- Wall between a measuring machine's work bay and its probe tower, 40 a year. It also forms the tower's front corner.
- Datum: enclosure's front left floor corner; x right, y back, z up, in mm. Bay face x = 512, front face y = 0.
- A probe sleeve, 94 wide and 96 high, passes through. Its centre moves over y = 222.5 to 407.5, z = 980 to 1450.
- Pleated covers behind the wall run in guides round y = 66 to 546, z = 797 to 1633.
- Granite: front face y = 30, top z = 690.
- Front panel: starts at x = 642.
- Skirt: M5 thread at (600, 15, 600).
- Apron end, on the bay face: M5 threads at y = 15, z = 720 and 850.
- Frame: M6 threads at x = 557, y = 121 and 511, z = 2011.
- The bay's back wall has a flange on the bay face, y = 552 to 577, with M5 screws at y = 567, z = 900, 1400 and 1900.
- Earth leads: M6 stud at x = 528, y = 160, upright on the wall's top.

This wall needs a large window and fixings on four neighbours, but carries little more than itself and the covers' guides. Folded 2 mm DC01 suits that: laser cut, bent on standard tools, then powder coated with the guides welded on.

The window is 430 x 605 mm. The sleeve sweeps z = 932 to 1498, so it keeps 20 mm below and 19 mm above, and 45.5 mm at the rear.

Behind y = 27 the wall ends at z = 780, clear of the granite. In front of the stone a narrow strip and the 127 mm front return run on down to z = 600, to the apron's lower thread and the skirt's thread. The return also stiffens that corner and leaves a 3 mm seam to the next panel.

The top lip is 55 mm wide because the frame's threads lie 45 mm in, which leaves 10 mm beyond each hole's centre. The rear edge runs to y = 577 to back the other wall's flange, with three clinch nuts for its screws.

The part in FreeCAD (millimetres):

```python
"""Probe wall. The origin is the foot of its front corner, at x = 512, y = 0, z = 600 from the enclosure's floor corner."""

import FreeCAD as App
import Part
from FreeCAD import Vector

BAY_X, BAY_Y = 512, 552  # the two walls of the work bay
WAIST_Z = 600
PANEL_TOP = 2013
SHEET = 2
BEND_R = 2
LIP = 25
TOP_LIP = 55
FRONT_RETURN = 127
PANEL_H = PANEL_TOP - WAIST_Z
WALL_FOOT_Z = 780  # lower edge of the bay's walls under the deck
PROBE_WINDOW_Y, PROBE_WINDOW_Z = (70, 500), (912, 1517)
FRAME_INSET = 45
CLEARANCE = {3: 3.4, 4: 4.5, 5: 5.5, 6: 6.6, 8: 9, 10: 11, 12: 13.5, 16: 17.5}
CLINCH = {3: (4.2, 6.3, 1.5), 4: (5.4, 7.9, 2), 5: (6.4, 8.7, 2), 6: (8.7, 11, 4)}  # self-clinching nuts: shank, body, height
STUD_D = 6
STUD_INSET = 16
RIGHT, LEFT, BACK, FRONT, UP, DOWN = (Vector(*v) for v in (
    (1, 0, 0), (-1, 0, 0), (0, 1, 0), (0, -1, 0), (0, 0, 1), (0, 0, -1)))


def block(xs, ys, zs):
    return Part.makeBox(xs[1] - xs[0], ys[1] - ys[0], zs[1] - zs[0], Vector(xs[0], ys[0], zs[0]))


def hole(d, point, normal):
    """A cutter through one sheet."""
    return Part.makeCylinder(d / 2, SHEET, Vector(*point), normal)


def knee(centre, u, v, sweep):
    """A quarter bend from direction u to direction v about the centre, extruded by sweep."""
    middle = (u + v).normalize()
    outer, inner = BEND_R + SHEET, BEND_R
    edges = [
        Part.Arc(centre + u * outer, centre + middle * outer, centre + v * outer).toShape(),
        Part.LineSegment(centre + v * outer, centre + v * inner).toShape(),
        Part.Arc(centre + v * inner, centre + middle * inner, centre + u * inner).toShape(),
        Part.LineSegment(centre + u * inner, centre + u * outer).toShape(),
    ]
    return Part.Face(Part.Wire(edges)).extrude(sweep)


def flange(a, b, outward, toward, width, mitres=(0, 0)):
    """A square flange on the edge a to b of a sheet's outer face. Outward leads off the edge, toward along the flange; mitres draw its tip in."""
    bend = BEND_R + SHEET
    length = (b - a).Length
    along = (b - a).normalize()
    corners = [(0, bend), (length, bend), (length - mitres[1], width), (mitres[0], width), (0, bend)]
    outline = Part.makePolygon([a + outward * BEND_R + along * u + toward * v for u, v in corners])
    leg = Part.Face(outline).extrude(outward * SHEET)
    return [knee(a + toward * bend, toward * -1, outward, along * length), leg]


bend = BEND_R + SHEET
back_y = BAY_Y + LIP
upright = (bend, PANEL_H - bend)
rise = UP * (PANEL_H - 2 * bend)

# upright folded sheet
side = block((0, SHEET), (bend, back_y), upright)
parts = [
    block((bend, FRONT_RETURN - bend), (0, SHEET), upright),
    block((FRONT_RETURN - SHEET, FRONT_RETURN), (bend, LIP), upright),
    knee(Vector(bend, bend, bend), LEFT, FRONT, rise),
    knee(Vector(FRONT_RETURN - bend, bend, bend), FRONT, RIGHT, rise),
]

# mitred lips turned inward: two at the top, one at the bottom of the front
top_z = PANEL_H - bend
front_start, front_end = bend + 1, FRONT_RETURN - bend - 1
parts += flange(Vector(0, back_y - 1, top_z), Vector(0, bend + 1, top_z), UP, RIGHT, TOP_LIP, (0, TOP_LIP - bend))
parts += flange(Vector(front_start, 0, top_z), Vector(front_end, 0, top_z), UP, BACK, TOP_LIP, (TOP_LIP - bend, 0))
parts += flange(Vector(front_start, 0, bend), Vector(front_end, 0, bend), DOWN, BACK, LIP, (LIP - bend, 0))
panel = side.multiFuse(parts).removeSplitter()

lip_z = PANEL_H - SHEET
rail_middle = BAY_Y / 2 + FRAME_INSET
cutters = [
    block((0, LIP), (LIP + 2, back_y + 1), (0, WALL_FOOT_Z - WAIST_Z)),  # clears the granite
    block((0, SHEET), PROBE_WINDOW_Y, [z - WAIST_Z for z in PROBE_WINDOW_Z]),
    hole(STUD_D, (STUD_INSET, 160, lip_z), UP),  # earth stud
]
# panel top screws, into the frame
cutters += [hole(CLEARANCE[6], (FRAME_INSET, rail_middle - along, lip_z), UP) for along in (-190, 200)]
# panel foot screw
cutters.append(hole(CLEARANCE[5], (600 - BAY_X, 15, 0), UP))
# apron end screws
cutters += [hole(CLEARANCE[5], (0, 15, z - WAIST_Z), RIGHT) for z in (720, 850)]
# clinch nuts for the bay corner screws
cutters += [hole(CLINCH[5][0], (0, BAY_Y + 15, z - WAIST_Z), RIGHT) for z in (900, 1400, 1900)]

result = panel.cut(cutters).removeSplitter()
Part.show(result)
```
